Cable and air hose follow a robot's lift in an energy chain. One end of the chain stays still, and this part holds it up inside the cabinet.

Datum: the base plate's top, on the chain's centreline.

- Below: two 6.6 mm holes in the plate, 7.5 mm to each side of the centreline. M6 screws come up through them and reach 15 mm above the plate.
- Chain: 28 mm wide. Its end bracket takes M4 screws 468 and 480 mm up, its strain relief one at 497 mm. All three lie 6 mm to the same side of the centreline.
- The chain rolls along the face below its bracket, which must be smooth and free of heads.
- Load: about 10 N from the chain; 50 N sideways at the top from a fitter's hand.
- Needed: 1000 a year.

A smooth face, a few threads and a small load call for plain flat bar, sawn to 513 mm. A bent sheet post would need a welded or folded foot; a solid bar takes its foot screws straight into the end.

The bar is 30 mm wide, so the 28 mm chain is backed over its full width. At 15 mm thick it leaves 4.5 mm of metal beside the M6 threads, which are 17 mm deep for the 15 mm of screw. The M4 threads are 8 mm deep and stay blind, so the back remains closed.

The fitter's push gives 50 x 513 = 25,650 N mm at the foot, and 25,650 / (30 x 15² / 6) = 23 MPa in the bar, far below what 6061-T6 bears. It is anodised after drilling, which gives the chain a hard surface to roll on.

The part in OpenSCAD (millimetres):

```openscad
// Chain post. Carries the chain's fixed end; the chain unrolls along it.

$fn = 96;
eps = 0.01;

PITCH = [[3, 0.5], [4, 0.7], [5, 0.8], [6, 1], [8, 1.25], [10, 1.5], [12, 1.75], [16, 2]];
BASE_LEVEL = 75;
BASE_PLATE = 20;
FLOOR = BASE_LEVEL + BASE_PLATE;
CHAIN_TAB = [48, 2];
// the last pivots, on the lift and on this post; two screws for the bracket, one for the strain relief
CHAIN_ENDS = [290, 555];
CHAIN_SCREWS = [8, 20, 37];
CHAIN_SCREW_Y = 6;
CHAIN_POST = [15, 30];
HEIGHT = CHAIN_ENDS[1] + CHAIN_TAB[0] + 5 - FLOOR;

// Lies on the face, with z out of the metal. A tapped hole's depth is its thread's.
module tapped(d, depth) {
    pitch = lookup(d, PITCH);
    drill_depth = depth + 2.5 * pitch;
    translate([0, 0, -depth])
        cylinder(d = d, h = depth + eps);
    translate([0, 0, -drill_depth])
        cylinder(d = d - pitch, h = drill_depth);
}

module chain_post_holes() {
    for (k = [-1, 1])
        translate([0, k * CHAIN_POST[1] / 4, 0])
            rotate([180, 0, 0])
                tapped(6, 17);
    for (z = CHAIN_SCREWS)
        translate([-CHAIN_POST[0] / 2, CHAIN_SCREW_Y, CHAIN_ENDS[1] + z - FLOOR])
            rotate([0, -90, 0])
                tapped(4, 8);
}

difference() {
    translate([-CHAIN_POST[0] / 2, -CHAIN_POST[1] / 2, 0])
        cube([CHAIN_POST[0], CHAIN_POST[1], HEIGHT]);
    chain_post_holes();
}
```
